A stationary jaw crusher breaks rock between a swinging plate and a fixed one. This wall backs the fixed plate and passes the bite into the frame.

Heights are from the frame's sole, depths from its front edge.

- Side walls: 680 mm apart inside.
- Fixed plate: 674 mm wide, from 60 to 980 mm high, its flat back at depth 252.8 mm.
- Key: 36 x 20 x 200 mm with round ends, lying level behind the plate's middle, centre 520 mm high. It sits 12 mm deep in the wall and stops the plate from climbing.
- Bracing: four level ribs in front, each 31.75 mm thick, with undersides 42, 344, 646 and 948 mm high.
- Load: 600 kN forward at every bite, about 500 mm high; the rock lifts the plate with up to 130 kN.
- Nothing can be milled once the frame is together.
- Dusty sites; 60 a year.

The bite lands between two ribs, where the wall has to bridge 270 mm. That gap sets the thickness. I take 50.8 mm plate. Spread over the gap, and leaving out the 200 mm of width that the keyway weakens, the bite bends it with 600 000 × 270 / 8 / (480 × 50.8² / 6) = 98 MPa. The load returns at every bite, so I choose S355.

The wall is a flame-cut rectangle, 680 wide to fill the space between the side walls and 975 high, so it backs the fixed plate over its whole height.

The keyway is milled 12 mm into the rear face while the plate is still loose, since no cutter reaches it later. It lies level, so its long flank meets the lift. Even if friction held nothing, 130 000 / (164 × 12) = 66 MPa would press on that flank.

CAD program (FreeCAD, mm):

```python
"""Front wall. About its middle; y points down."""

import FreeCAD as App
import Part
from FreeCAD import Vector

T51 = 50.8
WALL_IN = 340
SETBACK = 5
FRONT_TOP = 980
FRONT_BOTTOM = SETBACK
KEY_W = 36
KEY_L = 200
KEY_IN_SHAFT = 12
FIXED_L = 920
FIXED_BOTTOM = FRONT_TOP - FIXED_L
WALL_KEY_AT = 0, (FRONT_BOTTOM - FIXED_BOTTOM) / 2  # behind the fixed plate's middle


def plate(length, width, thickness):
    """A rectangle about its middle."""
    return Part.makeBox(length, width, thickness, Vector(-length / 2, -width / 2, 0))


def slot(length, width, depth, at):
    """A round-ended slot along x, cut down from the point at."""
    r = width / 2
    x = length / 2 - r
    profile = Part.Wire([
        Part.makeLine(Vector(-x, -r, 0), Vector(x, -r, 0)),
        Part.Arc(Vector(x, -r, 0), Vector(x + r, 0, 0), Vector(x, r, 0)).toShape(),
        Part.makeLine(Vector(x, r, 0), Vector(-x, r, 0)),
        Part.Arc(Vector(-x, r, 0), Vector(-x - r, 0, 0), Vector(-x, -r, 0)).toShape(),
    ])
    return Part.Face(profile).extrude(Vector(0, 0, -depth)).translated(at)


wall = plate(2 * WALL_IN, FRONT_TOP - FRONT_BOTTOM, T51)
# seat of the fixed plate's key
seat = slot(KEY_L, KEY_W, KEY_IN_SHAFT, Vector(*WALL_KEY_AT, T51))

result = wall.cut(seat)
Part.show(result)
```
